The copper stem of a vacuum switch slides through this guide, which also protects a thin bellows from twist and from being crushed.

All depths are from the outer face of a steel collar. The collar has a seat 22.5 mm across and 2 mm deep, then a 20 mm bore down to 5.4 mm, with a 0.3 mm chamfer on the edge between them. From 3.9 to 29.9 mm the bellows surrounds the guide, with a bore of 21.5 mm. The stem is 17 mm, with two opposed slots 3 mm wide and 2 mm deep, open at its outer end. A 19.5 mm step on it lies 23 mm deep when the switch is closed, and must be stopped after 3 mm of outward travel. The slots keep their full depth to 1 mm short of this step, then run out through it on a 6.5 mm radius.

Expect a million strokes of 2 mm, 10 N m of torque by mistake, 90 N on the stop, and damp air. The bellows must breathe. The guide goes in after brazing, when the stem's angle is already fixed. Volume: 60,000 a year.

It is fitted after the furnace, so it can be plastic: flame-retardant PBT with 30% glass, which hardly swells in damp air and so keeps its bore.

The length is 20 mm, which puts its inner end 3 mm from the step. The bore of 17.1 mm gives 0.1 mm of play, so the stem tilts 0.3 degrees at most.

Two keys, 2.95 mm wide, run in the slots. At 10 N m each carries about 660 N over 31 mm², or 21 MPa. Their tips stay 0.3 mm off the slot floors, or 0.2 mm at the inner end when the stem is at its stop, and the bellows breathes there. Chamfers of 0.5 mm lead them in.

Outside, sleeve and head leave at least 0.1 mm for epoxy. The seat is round, so the guide can set at the stem's angle. Twelve flutes key the head into the epoxy against turning.

The outside has 0.75 degrees of draft for the mould. The bore is moulded with stock and broached, because a tapered bore would guide at one end only.

The part in OpenSCAD (millimetres):

```openscad
// Guide bush. z runs outward from its inner end; the collar's outer face is at z = 20.

$fn = 96;
eps = 0.01;

EDGE = 0.3;
// the stepped seat of the guide
COLLAR_BORE = 20;
HEAD_D = 22.5;
HEAD_H = 2;
STEM_D = 17;
KEYWAY_W = 3;
KEYWAY_DEPTH = 2;
GUIDE_L = 20;
GUIDE_PLAY = 0.1;
KEY_PLAY = 0.05;
KEY_LEAD = 0.5;
KEY_VENT = 0.3;  // over each key; the bellows breathes through it
BOND = 0.1;  // the film of epoxy round the guide
// key its head into the epoxy
FLUTES = 12;
FLUTE_R = 0.6;
DRAFT = 0.75;  // degrees
TAPER = 2 * tan(DRAFT);
GUIDE_BORE = STEM_D + GUIDE_PLAY;
KEY_W = KEYWAY_W - KEY_PLAY;
KEYWAY_FLOOR = STEM_D / 2 - KEYWAY_DEPTH;
KEY_TIP = KEYWAY_FLOOR + KEY_VENT;

// The outside of the guide bush: a drafted sleeve and a fluted head.
module guide_form() {
    sleeve_d = COLLAR_BORE - 2 * BOND;
    head_d = HEAD_D - 2 * BOND;
    shoulder = GUIDE_L - HEAD_H;

    // centre of the fillet between the drafted sleeve and the head
    fillet_x = sleeve_d / 2 + EDGE * (1 - sin(DRAFT)) / cos(DRAFT);
    fillet_z = shoulder - EDGE;
    steps = 16;

    difference() {
        rotate_extrude()
            polygon(concat(
                [[0, 0], [(sleeve_d - TAPER * shoulder) / 2, 0]],
                [for (i = [0:steps])
                    let (a = 180 - DRAFT - i * (90 - DRAFT) / steps)
                    [fillet_x + EDGE * cos(a), fillet_z + EDGE * sin(a)]],
                [[(head_d - TAPER * HEAD_H) / 2, shoulder],
                 [head_d / 2, GUIDE_L],
                 [0, GUIDE_L]]
            ));
        for (i = [0:FLUTES - 1])
            rotate((i + 0.5) * 360 / FLUTES)
                translate([head_d / 2, 0, shoulder - eps])
                    cylinder(
                        h = HEAD_H + 2 * eps,
                        r1 = FLUTE_R + TAPER * (HEAD_H + eps),
                        r2 = FLUTE_R - TAPER * eps
                    );
    }
}

// A key seen from the front, its lower corners chamfered as a lead-in.
module key_profile() {
    over = 2 * eps;  // past both ends of the bore
    foot = KEY_W / 2 - KEY_LEAD - over;
    polygon([
        [-foot, -over],
        [foot, -over],
        [KEY_W / 2, KEY_LEAD],
        [KEY_W / 2, GUIDE_L + over],
        [-KEY_W / 2, GUIDE_L + over],
        [-KEY_W / 2, KEY_LEAD]
    ]);
}

module bore() {
    difference() {
        translate([0, 0, -eps])
            cylinder(h = GUIDE_L + 2 * eps, d = GUIDE_BORE);
        for (a = [0, 180])
            rotate(a)
                translate([0, -KEY_TIP, 0])
                    rotate([90, 0, 0])
                        linear_extrude(KEYWAY_DEPTH)
                            key_profile();
    }
}

difference() {
    guide_form();
    bore();
}
```
